Close the back of a kiosk's lower cabinet, leaving a way in for water canisters. The frame's posts are 960 mm apart; the rail below ends 120 mm above the floor and the beam above starts at 860 mm. All four have slots 8.2 mm wide and 12.2 mm deep facing inward. A covering door, 660 by 460 mm, is centred 430 mm above the floor. Its two hinges have M4 screws 351 mm left of centre, at heights 252, 308, 552 and 608 mm. Its lock's cam reaches 328 mm right of centre and must catch behind the panel. The largest canister is 215 mm wide and 285 mm high. A cable entry sits 400 mm right, 310 mm up, with a 42 by 90 mm passage and M4 screws 57 mm above and below; one more bundle, 8 mm thick, leaves 410 mm left, 300 mm up. Twenty a year.

Plywood 6 mm thick slides into the 8.2 mm slots with room for a bead of silicone, and carries a light door without a frame of its own. Laser cutting makes the outline, the doorway and the cable openings in one go.

The panel is 980 mm wide and 762 mm high. It rests on the bottom of the lower slot and enters the others by 10 mm, which leaves 2.2 mm for error in the frame.

The doorway is 640 by 440 mm, so the door laps it by 10 mm all round and the lock's cam catches 8 mm of panel. The canister passes easily. Six 5.5 mm holes take pronged M4 tee nuts, since plywood this thin holds no thread. A 16 mm hole with a grommet guards the single bundle. The panel is painted.

The part in build123d (millimetres):

```python
"""Rear panel."""

import math
from build123d import *

DRILL_POINT = 140


def grid(us, vs):
    return [(u, v) for u in us for v in vs]


def oblong(u0, u1, v0, v1, r):
    """The corner circles of a rounded rectangle."""
    return [(u0 + r, v0 + r, r), (u1 - r, v0 + r, r), (u1 - r, v1 - r, r), (u0 + r, v1 - r, r)]


PROFILE = 40
SLOT_DEEP = 12.2
SPAN = 960  # between posts
BOTTOM_RAIL_Z = 100
SILL_Z = 900
PANEL, PANEL_ENTRY = 6, 10  # thickness, depth in the slots
DOOR, DOOR_Z, DOOR_LAP = (660, 460), 430, 10  # service door
DOOR_HINGES = grid((-DOOR[0] / 2 - 1,), (DOOR_Z - 150, DOOR_Z + 150))
TEE_NUT = 5.5
ENTRY_AT = (400, 310)
ENTRY_WINDOW = (42, 90)
ENTRY_SCREWS = grid((0,), (-57, 57))
HINGE_SCREW = (20, 28)
GROMMET = 16
REAR_GROMMET = (-410, 300)
PLANES = {"X": Plane.YZ, "Y": Plane.ZX, "Z": Plane.XY}
CENTRE = ((0, 0),)
FEATURES = []  # what the machines cut, in the order drawn; the programs are written from it


def note(kind, **sizes):
    FEATURES.append({"kind": kind, **sizes})


def sign(side):
    return 1 if side[0] == "+" else -1


def outline(corners, inset=0.0):
    """The face inside a taut band round circles (x, y, r), anticlockwise; a negative r is a hollow."""
    circles = [(Vector(x, y), r - inset) for x, y, r in corners]
    lines = []
    for (a, ra), (b, rb) in zip(circles, circles[1:] + circles[:1]):
        turn = math.atan2((b - a).Y, (b - a).X) - math.acos((ra - rb) / (b - a).length)
        out = Vector(math.cos(turn), math.sin(turn))
        lines.append((a + out * ra, b + out * rb))
    edges = []
    for (p, q), (following, _) in zip(lines, lines[1:] + lines[:1]):
        edges += [Edge.make_line(p, q), Edge.make_tangent_arc(q, q - p, following)]
    return Face(Wire(edges))


def polygon(points):
    face = Face(Wire.make_polygon(points))
    return face if face.normal_at().Z > 0 else Face(Wire.make_polygon(points[::-1]))


def disc(d, at=(0, 0)):
    return Face(Wire.make_circle(d / 2, Plane((*at, 0))))


def pierced(face, *patterns):
    """A face less round holes, each pattern as (diameter, places)."""
    return face.cut(*[disc(d, at) for d, spots in patterns for at in spots]).faces().sort_by(SortBy.AREA)[-1]


def slab(face, start, end, axis="Z", edge=0.0):
    """A face extruded between two levels of an axis, with both rims rounded."""
    plane = PLANES[axis].offset(min(start, end))
    with BuildPart() as body:
        extrude(plane * face, amount=abs(end - start), dir=plane.z_dir)
        if edge:
            ends = body.faces().sort_by(Axis(plane.origin, plane.z_dir))
            fillet(ends[0].edges() + ends[-1].edges(), edge)
    return body.part


def spun(points, *rounds):
    """A profile of (r, z) revolved about z; rounds are (index of a point, radius)."""
    face = polygon(points)
    for k, radius in rounds:
        face = face.fillet_2d(radius, [face.vertices().sort_by_distance((*points[k], 0))[0]])
    return Solid.revolve(Plane.XZ * face, 360, Axis.Z)


def sink(side, level, profile, spots):
    """Takes a revolved profile of (r, depth) out of the piece at each place."""
    tool = spun([(r, level - sign(side) * depth) for r, depth in profile])
    add([PLANES[side[1]].location * Pos(*at) * tool for at in spots], mode=Mode.SUBTRACT)


def tip(d):
    return d / 2 / math.tan(math.radians(DRILL_POINT / 2))


def drilled(name, side, level, d, depth, spots=CENTRE, ream=False, jig=False):
    note("drill", name=name, side=side, level=level, d=d, depth=depth, spots=spots, ream=ream, jig=jig)
    sink(side, level, [(0, 0), (d / 2, 0), (d / 2, depth), (0, depth + tip(d))], spots)


BEND_K = 0.38


def allowance(t):
    """The flat length of a square bend with an inside radius of one thickness."""
    return math.pi / 2 * (1 + BEND_K) * t


def sheet(flat, t, bends=(), tab=None):
    """A flat cut from sheet and folded square. A bend is (side toward its flange, place of its line, 1 up or -1 down), outer ones first; with tab, only what lies in that face is folded."""
    note("sheet", flat=flat, t=t, bends=bends, tab=tab)
    body = slab((flat & tab).faces()[0] if tab else flat, 0, t).solid()
    for side, line, way in bends:
        out = PLANES[side[1]].z_dir * sign(side)
        start = out * (sign(side) * line - allowance(t) / 2)
        hinge = Axis(start + Vector(0, 0, 2 * t if way > 0 else -t), out.cross(Vector(0, 0, way)))
        flange = body.split(Plane(start + out * allowance(t), z_dir=out), Keep.TOP)
        body = body.split(Plane(start, z_dir=out), Keep.BOTTOM)
        root = body.faces().sort_by(Axis(start, out))[-1]
        body = body.fuse(Solid.revolve(root, 90, hinge), flange.translate(out * -allowance(t)).rotate(hinge, 90)).solid()
    add([body, *(slab(wing, 0, t) for wing in (flat - tab).faces())] if tab else body)


def shifted(spots, by):
    return [(u + by[0], v + by[1]) for u, v in spots]


def panel_face(low, high):
    """A panel that stands in the slots between two rail faces; y is the height above the floor."""
    half = SPAN / 2 + PANEL_ENTRY
    return oblong(-half, half, low - SLOT_DEEP, high + PANEL_ENTRY, 2)


CABINET_FACE = panel_face(BOTTOM_RAIL_Z + PROFILE / 2, SILL_Z - PROFILE)


def leaf_screws(hinges, way):
    """The screws of the leaves on that side of the hinges' pins."""
    across, along = HINGE_SCREW
    return [(x + way * across, z + up) for x, z in hinges for up in (-along, along)]


REAR_TEE_NUTS = leaf_screws(DOOR_HINGES, -1) + shifted(ENTRY_SCREWS, ENTRY_AT)


def centred(size, r):
    return oblong(-size[0] / 2, size[0] / 2, -size[1] / 2, size[1] / 2, r)


doorway, window = outline(centred(DOOR, 20), DOOR_LAP).translate((0, DOOR_Z)), outline(centred(ENTRY_WINDOW, 4)).translate(ENTRY_AT)
with BuildPart() as panel:
    sheet(pierced(outline(CABINET_FACE) - doorway - window, (GROMMET, [REAR_GROMMET])), PANEL)
    drilled("tee nut holes", "+Z", PANEL, TEE_NUT, PANEL + 0.5, REAR_TEE_NUTS, jig=True)

result = panel.part
```
